- Keep dust and splashed water (IP54) out of the gap between a robot joint's housing and the link that turns in front of it.
- Datum: the housing's end face, a flat ring from 156 to 172 across.
- The next link's mouth stands 2 mm in front of that face and has a bore of 154, with a 1 mm chamfer.
- A flange fills that bore and turns with the link. Its rim has a groove, 1 to 5.15 mm in front of the datum, with its floor at 149 across.
- Both leaks must be closed: along the bore, and across the turning gap.
- Speed 20 rpm, either way. Grease is present.
- It must come off and go on by hand. 400 a year; tooling below EUR 5,000.

There are two leaks, one still and one moving, so the ring has two sealing edges on one foot.

The foot fills the groove's 4.15 width. Its free bore is 148.6, so it is stretched by 0.4 onto the floor and stays put. On the foot a small bead, 154.6 across when free and 155 once the foot is stretched, is squeezed by 0.5 a side in the link's bore and closes the still side. It lies about 2 mm inside the mouth, past the chamfer.

From the foot a thin lip runs out through the 2 mm gap to 164 across, the middle of the housing's ring. Free, its edge would stand 0.6 past the face, so it is bent by that much and follows small errors. It rubs at only π x 0.164 / 3 = 0.17 m/s.

NBR stands the grease. Compression moulding suits a simple ring and a cheap two-part mould, and the rubber stretches off the small undercuts.

The model, in FreeCAD:

```python
"""Large face seal."""

import FreeCAD as App
import Part
from FreeCAD import Vector

LEAD_IN = 0.5
SEAL_GROOVE = (1, 4.15, 2.5)  # for the face seal, in an output flange's rim: from its face, width, depth
SEAL_FOOT, SEAL_STRETCH, SEAL_BEAD, LIP_BEND = 1.8, 0.2, 0.3, 0.6  # all of the free ring: the foot's height over the groove's floor; how far its bore lies inside that floor, the bead outside the link's bore, and the lip past the housing's face


class Size:
    """One size of joint. Z runs along its axis from the output to the cap, X along the branch; the origin is where they cross."""

    def __init__(self, neck, out, collar, gear):
        self.neck = neck  # diameter of the output end and of the branch
        self.out = out  # origin to the output end
        self.collar = collar  # bore of the branch
        self.gear = gear  # outside of the gear unit
        self.z_out = -out


LARGE = Size(neck=172, out=102, collar=154, gear=155)


def half_section(*corners):
    """A face to revolve about Z, from corners (diameter, z)."""
    points = [Vector(d / 2, 0, z) for d, z in corners]
    return Part.Face(Part.makePolygon(points + points[:1]))


def flange_groove(j):
    """For the face seal: floor, from z, to z."""
    (land, width, depth), z = SEAL_GROOVE, j.z_out
    return j.collar - 2 * depth, z - land - width, z - land


def seal_corners(j):
    """Round the face seal, from the top of its bore: the foot, the bead that seals in the collar, and the lip."""
    floor, low, high = flange_groove(j)
    bore, foot, bead = floor - 2 * SEAL_STRETCH, floor + 2 * SEAL_FOOT, j.collar + 2 * SEAL_BEAD
    tip, z = (j.gear + j.neck) / 2 + LEAD_IN, j.z_out + LIP_BEND
    return [(bore, high), (bore, low), (foot, low), (bead, low + 0.8), (bead, low + 1.2), (foot, low + 2), (foot, high - 1.5), (tip + 0.6, z - 0.9), (tip, z), (bead, high)]


def make_face_seal(j):
    """It is stretched into the output flange's groove and turns with it; its greased lip wipes the housing's end. Drawn free; the housing's end face is z = j.z_out, here -102, and the link lies toward -Z."""
    return half_section(*seal_corners(j)).revolve(Vector(0, 0, 0), Vector(0, 0, 1), 360)


result = make_face_seal(LARGE)
Part.show(result)
```
